This part holds a paint valve at the robot's right flank and hides it from the side.

Lengths run along the deck's side flange from the valve's middle; heights are from the road. The flange is 2 mm thick and ends 242 mm up. Two M5 screws pass inward through it, 249 mm up, 45 mm behind the valve and 17 mm ahead. The deck sheet lies at 260 mm, with a 2 mm inside radius.

The valve's mounting face looks outward, 27 mm outside the flange's outer face. It is 30 mm wide, from 125 to 155 mm up, with two M4 clearance holes 18 mm apart at 150 mm. The valve is 22 mm deep toward the machine. Its coil, 20 mm across and 136 mm up, runs to the rear and ends 41 mm behind the valve's middle. Its jet points down and ends at 100 mm. An elbow on top reaches 188 mm.

Valve and fittings weigh 0.15 kg and see 5 g jolts. The next panel begins 51 mm ahead. Make 300 a year for wet, dusty roads.

The valve has to hang outside the flange, and the screws pull from inside it. A cranked sheet does both jobs: a strip behind the flange, a slope outward, then a flat skirt with the valve on its inner face. I laser cut it from 2 mm 5052-H32 and make two folds.

The first fold is 231 mm up, 11 mm below the flange's edge, so the slope passes under it. The second, at 180 mm, puts the skirt's inner face 27 mm out. The skirt ends at 100 mm, level with the jet's tip. The rear edge of slope and skirt runs straight down from the upper fold, 45 mm behind the valve's middle. A skirt that ended at 33 mm would leave the last 8 mm of the coil in view; this one passes the coil's end by 4 mm. Only the strip runs on, 9 mm further to the rear, to hold the back screw's nut.

Guard and valve weigh about 0.22 kg, or 11 N at 5 g. At the upper fold, 11 × 84 / 54 is about 17 MPa, so the jet stays where it was set. Pressed-in nuts take the M5 screws, and two pressed-in M4 studs hold the valve, so no screw heads stand out of the skirt. The guard is powder coated.

The model, in OpenSCAD:

```openscad
// Valve guard.
//
// The origin lies on the road under the middle of the robot's drive axle, with x forward and y to the left. The valve's middle
// is at x = 205 on the deck's right flange, which tapers inward by 5.4 degrees toward the front.

$fn = 96;
eps = 1;

SIDES = [-1, 1];
CLINCH_SHANK = 6.4;  // M5 self-clinching nut
FLOOR_Z = 100;
TUB_TOP = 260;
DECK_T = 2;
DECK_HALF = 163;
TAPER_X = 100;
TAPER = 5.4;
GUARD_T = 2;
BOX_X = [160, 241];  // the rear edge lies 4 behind the valve's coil
BOX_OUT = 31;
BOX_KNEES = [231, 180];
VALVE_X = 205;
VALVE_HOLES = 9;
VALVE_HOLE_Z = 25;
JET_L = 24;
BOX_SCREWS = [160, 222];
BOX_SCREW_Z = 249;

function along_flank(x) = (x - TAPER_X) / cos(TAPER);

t = GUARD_T;
x0 = along_flank(BOX_X[0]);
x1 = along_flank(BOX_X[1]);
top = TUB_TOP - 2.5;
bend = atan2(BOX_OUT, BOX_KNEES[0] - BOX_KNEES[1]);
setback = t * tan(bend / 2);

function xy(p) = [p[0], p[1]];
function unit(v) = v / norm(v);

// The arc that rounds corner p between its neighbours a and b.
function corner(a, p, b, r) =
    let (
        u = unit(a - p),
        v = unit(b - p),
        half = acos(u * v) / 2,
        centre = p + unit(u + v) * r / sin(half),
        first = p + u * r / tan(half) - centre,
        start = atan2(first[1], first[0]),
        turn = (180 - 2 * half) * sign(cross(v, u)),
        steps = ceil($fn * abs(turn) / 360)
    )
    [for (i = [0 : steps]) centre + r * [cos(start + turn * i / steps), sin(start + turn * i / steps)]];

// A polygon of [u, v] or [u, v, corner radius].
module sketch(points) {
    n = len(points);
    polygon([
        for (i = [0 : n - 1])
            let (p = points[i])
            each len(p) < 3 ? [p] : corner(xy(points[(i + n - 1) % n]), xy(p), xy(points[(i + 1) % n]), p[2])
    ]);
}

// The folded sheet from its end, with x inward and y up; inside radius t.
module section() {
    sketch([
        [0, top + eps],
        [0, BOX_KNEES[0], t],
        [-BOX_OUT, BOX_KNEES[1], 2 * t],
        [-BOX_OUT, FLOOR_Z - eps],
        [-BOX_OUT + t, FLOOR_Z - eps],
        [-BOX_OUT + t, BOX_KNEES[1] - setback, t],
        [t, BOX_KNEES[0] - setback, 2 * t],
        [t, top + eps]
    ]);
}

// The guard from its outer side, with x along the flange and y up.
module outline() {
    difference() {
        sketch([
            [x0 - 9, top, 2],
            [x0 - 9, top - 16, 2],
            [x0, BOX_KNEES[0] + setback],
            [x0, FLOOR_Z, 3],
            [x1, FLOOR_Z, 3],
            [x1, top, 2]
        ]);
        for (x = BOX_SCREWS)
            translate([along_flank(x), BOX_SCREW_Z])
                circle(d = CLINCH_SHANK);
        for (s = SIDES)
            translate([along_flank(VALVE_X) + s * VALVE_HOLES, FLOOR_Z + JET_L + 1 + VALVE_HOLE_Z])
                circle(d = 4);
    }
}

// On the inner face of the deck's tapered right flange.
translate([TAPER_X, -DECK_HALF, 0])
    rotate([0, 0, TAPER])
        translate([0, DECK_T, 0])
            intersection() {
                translate([x0 - 9 - eps, 0, 0])
                    rotate([90, 0, 90])
                        linear_extrude(x1 - x0 + 9 + 2 * eps)
                            section();
                translate([0, t + eps, 0])
                    rotate([90, 0, 0])
                        linear_extrude(BOX_OUT + t + 2 * eps)
                            outline();
            }
```
